Inside a glass lifter's control box, 337 x 252 mm within its walls, this plate carries twelve small air and vacuum units; 200 are needed a year. With x/y in mm from the box's middle, the units' feet, 3.5 mm thick and rounded 5.5 mm about each M4 x 8 screw, stand at -52/-89, 28/-15, 56/-94, 73/-22, 100/-60, 100/44, -68/22, -12/22, -32/64, 112/92, -101/80, -43/80, -139/62, -113/62, 128/-56, 128/-4, -76/-45, -76/1, 85/-80, 131/-80, -108/-98, -108/-30, 128/9 and 128/79. Four M6 screws at ±72.5/-60 and ±72.5/45 hold plate and box to the boom, a hose grommet 39 mm across sits at -109/10, tank ports pass within 19 mm of 22/24, and fitters must change any unit from the front.

Changing a unit from the front rules out nuts behind the plate, so all 24 unit screws go into threads in the plate itself. An M4 x 8 screw reaches 4.5 mm below its foot. A 5 mm plate takes all of that and gives about six turns of thread.

The plate is 6061 aluminium, light and quick to tap. A laser cuts the outline and large holes, and a jig places the threads.

It measures 292 x 208 mm. The outermost feet reach 144.5 mm to the left and 103.5 mm down, so they just stay on it, and the plate stays clear of the box's bends. The grommet gets a 42 mm hole so that its rim can lie on the box. A 46 mm window passes the tank ports, and 6.6 mm holes pass the M6 screws.

The part in CadQuery (millimetres):

```python
"""Valve plate."""

import cadquery as cq

CHEEK_X = 80
BOOM_T = 15
BOOM_X = CHEEK_X - BOOM_T / 2
BOX_SCREWS = [(s * BOOM_X, w) for s in (-1, 1) for w in (-60, 45)]
GROMMET_AT, GROMMET_HOLE = (-109, 10), 35
WINDOW_AT, WINDOW_D = (22, 24), 46  # the reserve's ports come in here, exhaust air and the whistle's sound go out
DECK_T = 5
DECK_W = 292
DECK_H = 208
MANIFOLD = dict(at=(-12, -52), feet=[(-40, -37), (40, 37)])
EJECTOR = dict(at=(56, -50), feet=[(0, -44), (17, 28)])
GRIPPING = dict(at=(100, -8), feet=[(0, -52), (0, 52)])
STRAINER = dict(at=(-40, 22), feet=[(-28, 0), (28, 0)])
RECEIVER = dict(at=(40, 78), feet=[(-72, -14), (72, 14)])
MONITOR = dict(at=(-72, 80), feet=[(-29, 0), (29, 0)])
WHISTLE = dict(at=(-126, 62), feet=[(-13, 0), (13, 0)])
PULSE = dict(at=(128, -30), feet=[(0, -26), (0, 26)])
LOWERING = dict(at=(-76, -22), feet=[(0, -23), (0, 23)])
RELEASING = dict(at=(108, -80), feet=[(-23, 0), (23, 0)])
LOCK = dict(at=(-108, -64), feet=[(0, -34), (0, 34)])
SHUTTLE = dict(at=(128, 44), feet=[(0, -35), (0, 35)])
UNITS = [MANIFOLD, EJECTOR, GRIPPING, STRAINER, RECEIVER, MONITOR, WHISTLE, PULSE, LOWERING, RELEASING, LOCK, SHUTTLE]

BOX_HOLE = 6.6
UNIT_THREAD = 4  # M4, tapped through
UNIT_SCREWS = [(unit["at"][0] + x, unit["at"][1] + y) for unit in UNITS for x, y in unit["feet"]]

result = (
    cq.Workplane("XY")
    .box(DECK_W, DECK_H, DECK_T, centered=(True, True, False))
    .edges("|Z")
    .fillet(6)
    .faces(">Z")
    .workplane(origin=(0, 0, 0))
    .pushPoints(BOX_SCREWS)
    .hole(BOX_HOLE)
    .pushPoints([GROMMET_AT])
    .hole(GROMMET_HOLE + 7)
    .pushPoints([WINDOW_AT])
    .hole(WINDOW_D)
    .pushPoints(UNIT_SCREWS)
    .hole(UNIT_THREAD)
)
```
